At the root of a roll-carrying mandrel, one part must join the mandrel's tube to a cylinder housing and also hold the air cylinder that works the grip. All lie on one axis; the housing's mouth is the datum.

- Mandrel tube: 70 mm outside, 58 mm bore, joined for good. Its end is 20 mm in front of the mouth.
- Housing: 110 mm outside, 78 mm bore, eight M8 threads on 94 mm, the first at 22.5°.
- Air cylinder: nose M45 × 1.5, 34 mm long, its shoulder 16 mm inside the mouth. A 10 mm lock nut sits in front of the shoulder. The cylinder is turned to bring its ports on top.
- The cylinder's 20 mm rod passes through the nose, and is screwed to a drawbar inside the mandrel tube.
- Loads: 1.2 kN·m bending; 1.7 kN along the axis.
- 12 a year.

Everything here must share one axis, so the part is turned from S355 bar, which also welds to the tube.

A 20 mm thick disc, 110 mm across, bridges tube and housing. Eight 9 mm holes take the M8 screws. The worst one carries 4 × 1.2 / (8 × 0.094) = 6.4 kN.

Each side has its own centring. A 57.6 mm spigot enters the tube by 10 mm and holds it true for welding. A 77.94 mm pilot enters the housing by 4 mm.

The M45 × 1.5 thread runs right through, 34 mm long. The nose engages 22 mm of it, plenty for 1.7 kN. Because it is a thread, the cylinder can be turned until its ports point up. The lock nut then tightens against the pilot's face, where 12 mm are free for its 10 mm.

The model, in build123d:

```python
"""Mandrel flange. z runs toward the housing: the tube ends at z = 0, and the housing's mouth is at z = 20."""

from math import cos, radians, sin
from build123d import *

MANDREL_D = 70
MANDREL_WALL = 6
SPIGOT_D = MANDREL_D - 2 * MANDREL_WALL - 0.4
HOUSING_D = 110
HOUSING_BORE = 78
HOUSING_PCD = 94
MANDREL_FLANGE_T = 20
NOSE_THREAD = (45, 1.5)
CLEAR = {3: 3.4, 4: 4.5, 5: 5.5, 6: 6.6, 8: 9, 10: 11, 12: 13.5, 16: 17.5}
X, Y, Z = Vector(1, 0, 0), Vector(0, 1, 0), Vector(0, 0, 1)
CUT = Mode.SUBTRACT
HANGING = (Align.CENTER, Align.CENTER, Align.MAX)


def polar(r, angle):
    return r * cos(radians(angle)), r * sin(radians(angle))


def circle_of(pcd, count, start=0):
    return [polar(pcd / 2, start + 360 * k / count) for k in range(count)]


def on(at, up, across=None):
    """The place at a point whose z axis points along up."""
    return Location(Plane(origin=at, z_dir=up, x_dir=across or (Y if abs(Vector(up).X) > 0.999 else (X - Vector(up) * Vector(up).X))))


def level(points, z, up=Z):
    return [on((x, y, z), up) for x, y in points]


def drill(d, depth, places):
    with Locations(*places):
        Cylinder(d / 2, depth, align=HANGING, mode=CUT)


def half_section(*points):
    """The outline of a turned piece from (radius, z) or (radius, z, chamfer)."""
    outline = []
    for before, point, after in zip(points[-1:] + points[:-1], points, points[1:] + points[:1]):
        corner = Vector(point[:2])
        outline += [corner + (Vector(other[:2]) - corner).normalized() * point[2] for other in (before, after)] if len(point) > 2 else [corner]
    with BuildSketch(Plane.XZ) as section:
        Polygon(*outline, align=None)
    return section.sketch


r, spigot, pilot, thread, t = HOUSING_D / 2, SPIGOT_D / 2, HOUSING_BORE / 2 - 0.03, NOSE_THREAD[0] / 2, MANDREL_FLANGE_T
with BuildPart() as flange:
    revolve(half_section((thread, -10), (spigot, -10, 1), (spigot, 0), (r, 0, 1), (r, t, 0.5), (pilot, t), (pilot, t + 4, 1), (thread, t + 4)), Axis.Z)
    drill(CLEAR[8], t, level(circle_of(HOUSING_PCD, 8, 22.5), t))

result = flange.part
```
